This pipe takes natural gas at 1.0 kPa, up to 2.4 kW, from a tap at the front of a range to a rear burner. Both ends go 15.9 mm into compression ports for 8 mm tube, whose nuts must slide back for service. From the centre of the tap's outlet face, the burner's port face is 481.7 mm to the rear, 79 mm inboard and 33.2 mm higher; the two ports face each other on parallel axes. A front crossbeam, 133 to 185 mm from the tap, has its lower edge 9 mm above the tap's axis. A front burner's cup stands above that beam, its middle 79 mm inboard and 30 mm wide to each side. A rear beam, from 477 mm on, has its top 9 mm below the burner port's axis. The other rear burner is laid out as a mirror image. Surroundings reach 90 °C; 40,000 a year.

The tube has to pass under one beam and over the next, and end square in both ports. I run it straight back at the tap's height, 5 mm under the front beam and well to the side of the front burner. Only then does it step inboard and upward in a single 45 degree jog, 85.7 mm across. It passes 5 mm over the rear beam.

Both bends lie in one plane. The same tube, rolled about its axis, therefore also fits the mirrored side, so one bending program makes all 40,000.

The material is aluminium 3003-H14, 8 mm with a 1 mm wall: it bends easily and does not rust. At 2.4 kW the gas moves at about 2.3 m/s through the 6 mm bore and loses some 12 Pa of 1,000.

The bend radius is 28 mm, 3.5 diameters, which keeps the tube round. After the last bend 43 mm stays straight, enough for the port and for the nut to slide back.

CAD program (FreeCAD, mm):

```python
"""Rear tube. The origin is the middle of its front end, 15.9 mm inside the tap's outlet face; y points to the rear, x inboard and upward, square to y in the plane of the bends."""

import math

import FreeCAD as App
import Part
from FreeCAD import Vector

SHEET = 0.8
TOP_Z = 946
WELL_Y = 402
WELL_DEPTH = 26
BOSS_H = 6
BOSS_Z = TOP_Z - WELL_DEPTH + BOSS_H
BURNER_X, BURNER_Y, LARGE, MEDIUM, SMALL = 175, 172, 82, 61, 33
BURNERS = [(BURNER_X, WELL_Y - BURNER_Y, LARGE), (-BURNER_X, WELL_Y - BURNER_Y, MEDIUM),
           (-BURNER_X, WELL_Y + BURNER_Y, MEDIUM), (BURNER_X, WELL_Y + BURNER_Y, SMALL)]
CUP_R = 21
INLET_Z = -34
CUP_Z = BOSS_Z - SHEET
KNOB_X, KNOB_Z = [127 * i for i in range(-2, 3)], 858
VALVE_L = 70
TUBE_D, TUBE_WALL, TUBE_BEND, TUBE_IN = 8, 1, 28, 15.9
OUTLET_Y = SHEET + VALVE_L
CUP_PORT = Vector(0, -CUP_R - 0.5, INLET_Z)


def tube_jog(knob, burner):
    """Step sideways and upward from a valve's outlet to its cup's port, and the tube's length from front to rear, with what goes into both ports."""
    x, y, _ = burner
    return Vector(x - knob, 0, CUP_Z + INLET_Z - KNOB_Z), y + CUP_PORT.y - OUTLET_Y + 2 * TUBE_IN


TUBES = list(zip((KNOB_X[3], KNOB_X[1], KNOB_X[0], KNOB_X[4]), BURNERS))


def tube_path(knob, burner):
    step, length = tube_jog(knob, burner)
    return [(0, 0), (0, length - 55 - step.Length), (step.Length, length - 55), (step.Length, length)]


points = tube_path(*TUBES[3])
radius = TUBE_BEND
d = TUBE_D
wall = TUBE_WALL

# Both bends turn 45 degrees
setback = radius * math.tan(math.radians(22.5))
diagonal = setback * math.sqrt(0.5)
(x0, y0), (x1, y1), (x2, y2), (x3, y3) = points

start = Vector(x0, y0, 0)
bend1_start = Vector(x1, y1 - setback, 0)
bend1_end = Vector(x1 + diagonal, y1 + diagonal, 0)
bend2_start = Vector(x2 - diagonal, y2 - diagonal, 0)
bend2_end = Vector(x2, y2 + setback, 0)
end = Vector(x3, y3, 0)

# From a bend's centre to the middle of its arc
to_middle = Vector(-math.cos(math.radians(22.5)), math.sin(math.radians(22.5)), 0) * radius
bend1_middle = bend1_start + Vector(radius, 0, 0) + to_middle
bend2_middle = bend2_end - Vector(radius, 0, 0) - to_middle

path = Part.Wire([
    Part.LineSegment(start, bend1_start).toShape(),
    Part.Arc(bend1_start, bend1_middle, bend1_end).toShape(),
    Part.LineSegment(bend1_end, bend2_start).toShape(),
    Part.Arc(bend2_start, bend2_middle, bend2_end).toShape(),
    Part.LineSegment(bend2_end, end).toShape(),
])


def sweep_circle(r):
    profile = Part.Wire([Part.makeCircle(r, start, Vector(0, 1, 0))])
    return path.makePipeShell([profile], True, False)


result = sweep_circle(d / 2).cut(sweep_circle(d / 2 - wall))
Part.show(result)
```
